This is the heart of a suction pool cleaner: a passage that chops a steady flow of 0.84 l/s or more into about three pulses a second, with no other moving part. Most grit over 0.25 mm is filtered out before it.

Datum: a shoulder in the barrel, where water enters. The shoulder's inner radius is 22.1 mm, and the barrel's is 23.5 mm beyond it. A sleeve presses back toward the shoulder from 3 mm on. Its eye, 3 to 5 mm along, has radius 18.3 mm and must slide over the piece. Behind the eye there is room to radius 21.5 mm. A collar with a bore of radius 16.5 mm sits from 81 to 84 mm. The outlet pipe, 28 mm outside and 24 mm bore, starts at 78 mm.

The space around the piece is at the outlet pipe's pressure. Both ends must seal at 0.2 bar. Duty: 8.6 million pulses in chlorinated water. 60,000 a year.

A soft tube that sucks itself flat does the job. High-tear silicone of Shore A 40 flexes easily and seals without extra rings.

The passage narrows from 26 mm round to a flat throat, 33 × 6 mm. Its 191 mm² carries 0.84 l/s at 4.4 m/s, against 1.86 m/s in the pipe. The throat then lies 1,000 × 1.86 × (4.4 − 1.86) = 4.7 kPa below the space around it, which presses the 1.2 mm walls together. When the flow halts, the difference goes and they spring open. Pulsing and life need a test.

The folds are half round to spread the bending. Mould halves part away from them and two cores meet near the inlet, so no flash line crosses a working fold.

The inlet flange is 3 mm thick and 0.5 mm a side over the barrel's bore. A groove holds the collar. The outlet socket is 12 mm deep and grips the pipe by 0.5 mm a side. The waist's outside reaches 17.8 mm, so the sleeve's eye passes.

CAD program (CadQuery, mm):

```python
"""Diaphragm."""

import cadquery as cq

VALVE_SEAT = 112
VALVE_SEAT_R = 23.5
COLLAR_SEAT = 193
DIAPHRAGM = [(3, 13, 12.8), (11, 13.8, 10.4), (20, 15.4, 6.5), (28, 16.4, 3.6), (36, 16.6, 3), (45, 16.3, 4.1), (55, 15.2, 6.9), (65, 13.6, 10.2), (75, 12.4, 12.2)]
DIAPHRAGM_L, DIAPHRAGM_WALL, DIAPHRAGM_FLANGE_T, DIAPHRAGM_SOCKET, DIAPHRAGM_GROOVE_R, DIAPHRAGM_BEAD = 90, 1.2, 3, 12, 16.5, 1
DIAPHRAGM_SQUEEZE, PIPE_SQUEEZE = 0.5, 0.5
COLLAR_T = 3
PIPE_D = 28


def diaphragm_tube(wall):
    """The diaphragm's waisted middle, a wall outside its passage."""
    sections = [
        cq.Workplane("XY", origin=(0, 0, z))
        # the slot's long side is its diameter once the two halves cross over
        .slot2D(2 * (max(half_y, half_x) + wall), 2 * (min(half_y, half_x) + wall), 90)
        .val()
        for z, half_y, half_x in DIAPHRAGM
    ]
    return cq.Workplane(obj=cq.Solid.makeLoft(sections))


def make_diaphragm():
    (_, _, inlet_r), (hub_z, _, outlet_r) = DIAPHRAGM[0], DIAPHRAGM[-1]
    groove_z, bead_r = COLLAR_SEAT - VALVE_SEAT, DIAPHRAGM_GROOVE_R + DIAPHRAGM_BEAD
    tube = diaphragm_tube(DIAPHRAGM_WALL).cut(diaphragm_tube(0))
    # inlet flange
    flange = (
        cq.Workplane("XZ")
        .polyline([(inlet_r + 2, 0), (VALVE_SEAT_R - 0.5, 0), (VALVE_SEAT_R + DIAPHRAGM_SQUEEZE, 0.6), (VALVE_SEAT_R + DIAPHRAGM_SQUEEZE, DIAPHRAGM_FLANGE_T), (inlet_r - 0.05, DIAPHRAGM_FLANGE_T), (inlet_r + 0.5, 1.2)])
        .close()
        .revolve(360, (0, 0), (0, 1))
    )
    # outlet, with the collar's groove and the inner tube's socket
    outlet = (
        cq.Workplane("XZ")
        .polyline([(outlet_r - 0.05, hub_z), (bead_r - 0.5, hub_z), (bead_r, groove_z - 3), (bead_r, groove_z), (DIAPHRAGM_GROOVE_R, groove_z), (DIAPHRAGM_GROOVE_R, groove_z + COLLAR_T), (bead_r, groove_z + COLLAR_T),
                   (bead_r, groove_z + COLLAR_T + 1.5), (DIAPHRAGM_GROOVE_R - 0.5, DIAPHRAGM_L), (PIPE_D / 2 + 0.6, DIAPHRAGM_L), (PIPE_D / 2 - PIPE_SQUEEZE, DIAPHRAGM_L - 2),
                   (PIPE_D / 2 - PIPE_SQUEEZE, DIAPHRAGM_L - DIAPHRAGM_SOCKET), (outlet_r, DIAPHRAGM_L - DIAPHRAGM_SOCKET)])
        .close()
        .revolve(360, (0, 0), (0, 1))
    )
    return tube.union(flange).union(outlet)


result = make_diaphragm()
```
